This skin closes the underside of an unmanned aircraft's centre wing. Most of what hangs on the wing passes through it. From the leading edge at mid-span (x span, y aft), all mirrored in x:

- extent x ±632; outside line by corners (y, height, radius) (0, 27), (0, 19, 10.5), (16, 8.5, 45), (62, 0, 300), (330, 0)
- boom saddles 74 × 24 at x 590, y 40 and 220
- cable junction 30 square at (590, 174), with 2.2 mm screws 22 to each side
- servo with key access: x 217 to 294, y 155 to 209
- flap x 162 to 358, hinge y 261.5; its pin's M3 lock screw at (366, 261.5)
- 12 mm posts at (58, 40) and (58, 220); lead at (590, 13); harness with its 18 mm plugs at (0, 162)
- supports: spar y 102 to 142, web flange from y 236, ribs at x 80, 380, 550 and 630

Air load up to 1.5 kPa, rain and stones from below. Sixty a year.

With this many openings, cutting them in the flat is the obvious route: one laser program puts every window in the right relation to the others. The sheet is 0.46 mm 6061-T6. Only the nose is rolled; behind y of about 90 the skin stays flat, so the rear windows aren't distorted by forming.

The widest flat strip, 94 mm between spar and web, bends to about 31 MPa at 1.5 kPa. Bonding to the spar and ribs replaces stringers here.

The saddle windows are 76 × 26, which leaves 1 mm a side. The junction gets 36 mm square, so it can be drawn out on its leads. The harness hole is 28 mm, wide enough to pass the plugs. Left raw, its edge and that of the 6 mm hole for the lead at (590, 13) could cut insulation, as the sheet is only 0.46 mm thick. So before any cable goes in, the harness hole is lined with bonded edging strip, no more than 2 mm thick, which leaves at least 24 mm for the 18 mm plugs. The lead's hole gets a rubber grommet with a 4 mm bore.

The outer rim and the windows behind the spar are broken by 0.15 mm on both sides for hands and paint. The two windows at y 40 are left plain, because the booms hide them. The window corners have a 2 mm radius, because square ones would start cracks on a wing that flexes in every flight. That still clears the corners of the saddles by just over 0.5 mm. The corners remain the places to watch for cracks.

The model, in CadQuery:

```python
"""Centre lower skin."""

import math
import cadquery as cq

EDGE_BREAK = 1 / 3  # share of its thickness by which a skin's cut edges are broken, on both sides
CLEAR = {2: 2.4, 2.2: 2.6, 2.9: 3.4, 3: 3.4, 4: 4.5, 6: 6.6}  # clearance holes by screw
ROOT_CHORD = 330
CENTRE_HALF = 632
LOWER = [(0, 27), (0, 19, 10.5), (16, 8.5, 45), (62, 0, 300), (330, 0)]  # aerofoil: y, height, radius
SKIN = 0.46
SKIN_BREAK = round(EDGE_BREAK * SKIN, 2)
SKIN_CORNER = 2  # radius in the corners of a skin's windows, against cracks; it clears the boom saddles
SPAR_Y = 122
HARNESS_Y = 162
PLUG_D = 14
BOLT_YS = (40, 220)
JUNCTION_Y = 174
JUNCTION_WINDOW = 36
JUNCTION_SCREW_X = 22
POD_FEED_Y = 13
HINGE_Y, COVE = 261.5, 6
FLAP = (162, 358)  # ends along the centre section
END_GAP = 1
HINGE_W = 14
PUSHROD = 70
ARM_T = 3
BALL_W = 5
LUG_X = -18
BAY_HALF, BAY_Y = 25, (-37, 17.5)
KEY_ROOM = 28  # beside a wing servo, for the key of its link screw
HORN_X = ARM_T - BALL_W / 2
FLAP_LINK = sum(FLAP) / 2 - HORN_X  # each horn stands in the middle of its surface
BOOM_X = 590
FITTING_W = 24
FITTING_WINDOW = 76
LONGERON_X = 58
WING_POST_D = 12
Z = cq.Vector(0, 0, 1)


def about(middle, size):
    return middle - size / 2, middle + size / 2


def outline(corners, x):
    """A closed wire at x through corners (y, z) or (y, z, radius), starting on a sharp one."""
    points = [cq.Vector(c[0], c[1], 0) for c in corners]
    wire = cq.Workplane("YZ", origin=(x, 0, 0)).moveTo(points[0].x, points[0].y)
    for k in range(1, len(corners)):
        p = points[k]
        if len(corners[k]) < 3:
            wire = wire.lineTo(p.x, p.y)
            continue
        a = (points[k - 1] - p).normalized()
        b = (points[(k + 1) % len(points)] - p).normalized()
        half, r = a.getAngle(b) / 2, corners[k][2]
        start, end = p + a * (r / math.tan(half)), p + b * (r / math.tan(half))
        middle = p + (a + b).normalized() * (r / math.sin(half) - r)
        wire = wire.lineTo(start.x, start.y).threePointArc((middle.x, middle.y), (end.x, end.y))
    return wire.close().val()


def shifted(corners, by):
    """An open line of corners moved to its left; radii follow."""
    points, out = [cq.Vector(c[0], c[1], 0) for c in corners], []
    ways = [(b - a).normalized() for a, b in zip(points, points[1:])]
    for corner, p, a, b in zip(corners, points, ways[:1] + ways, ways + ways[-1:]):
        q = p + Z.cross(a + b) * (by / (1 + a.dot(b)))
        out.append((q.x, q.y, *[r - by * math.copysign(1, a.cross(b).z) for r in corner[2:]]))
    return out


def skin_section(x, less):
    """A skin at x with its leading and trailing edges broken, and thinner by less on both sides."""
    nose = (LOWER[0][0], LOWER[0][1] - SKIN_BREAK)
    tail = (LOWER[-1][0] - SKIN_BREAK, LOWER[-1][1])
    outside, inside = (shifted([nose, *LOWER[1:-1], tail], depth) for depth in (less, SKIN - less))
    a, b = (shifted(LOWER, depth) for depth in (SKIN_BREAK, SKIN - SKIN_BREAK))
    return outline([a[0], *outside, a[-1], b[-1], *inside[::-1], b[0]], x)


def window_rim(x, y, depth, more):
    """A round-cornered window in the flat part of a skin, at a depth above the outside and wider by more all round."""
    return (
        cq.Sketch()
        .rect(x[1] - x[0] + 2 * more, y[1] - y[0] + 2 * more)
        .vertices()
        .fillet(SKIN_CORNER + more)
        .moved(cq.Location((sum(x) / 2, sum(y) / 2, depth)))
    )


# Windows (x range, y range) and holes (x, y, diameter), seen from above
windows = [
    ((FLAP[0] - END_GAP, FLAP[1] + END_GAP), (HINGE_Y - COVE, ROOT_CHORD + 5)),
    (
        (FLAP_LINK + LUG_X - BAY_HALF, FLAP_LINK + LUG_X + BAY_HALF + KEY_ROOM),
        tuple(HINGE_Y - PUSHROD + y for y in BAY_Y),
    ),
    (about(BOOM_X, JUNCTION_WINDOW), about(JUNCTION_Y, JUNCTION_WINDOW)),
    *[(about(BOOM_X, FITTING_WINDOW), about(y, FITTING_W + 2)) for y in BOLT_YS],
]
windows += [((-x[1], -x[0]), y) for x, y in windows]

holes = [(LONGERON_X, y, WING_POST_D + 2) for y in BOLT_YS]
holes += [(BOOM_X, POD_FEED_Y, 6), (FLAP[1] + END_GAP + HINGE_W / 2, HINGE_Y, CLEAR[3])]
holes += [(BOOM_X + x, JUNCTION_Y, CLEAR[3]) for x in (-JUNCTION_SCREW_X, JUNCTION_SCREW_X)]
holes += [(-x, y, d) for x, y, d in holes]
holes.append((0, HARNESS_Y, 2 * PLUG_D))  # lined with edging strip; the hole at POD_FEED_Y takes a grommet

# Its rim and windows are broken on both sides; the windows ahead of the spar lie hidden over the booms
stations = [
    (-CENTRE_HALF, SKIN_BREAK),
    (-CENTRE_HALF + SKIN_BREAK, 0),
    (CENTRE_HALF - SKIN_BREAK, 0),
    (CENTRE_HALF, SKIN_BREAK),
]
levels = [
    (-SKIN_BREAK, 2 * SKIN_BREAK),
    (SKIN_BREAK, 0),
    (SKIN - SKIN_BREAK, 0),
    (SKIN + SKIN_BREAK, 2 * SKIN_BREAK),
]
skin = cq.Workplane(obj=cq.Solid.makeLoft([skin_section(*row) for row in stations], True))

for x, y in windows:
    if y[0] > SPAR_Y:
        rims = [window_rim(x, y, *level) for level in levels]
        skin = skin.cut(cq.Workplane("XY").placeSketch(*rims).loft(ruled=True))
    else:
        skin = skin.cut(cq.Workplane("XY").placeSketch(window_rim(x, y, -1, 0)).extrude(61))

for x, y, d in holes:
    skin = skin.cut(cq.Workplane("XY", origin=(x, y, -1)).circle(d / 2).extrude(60))

result = skin
```
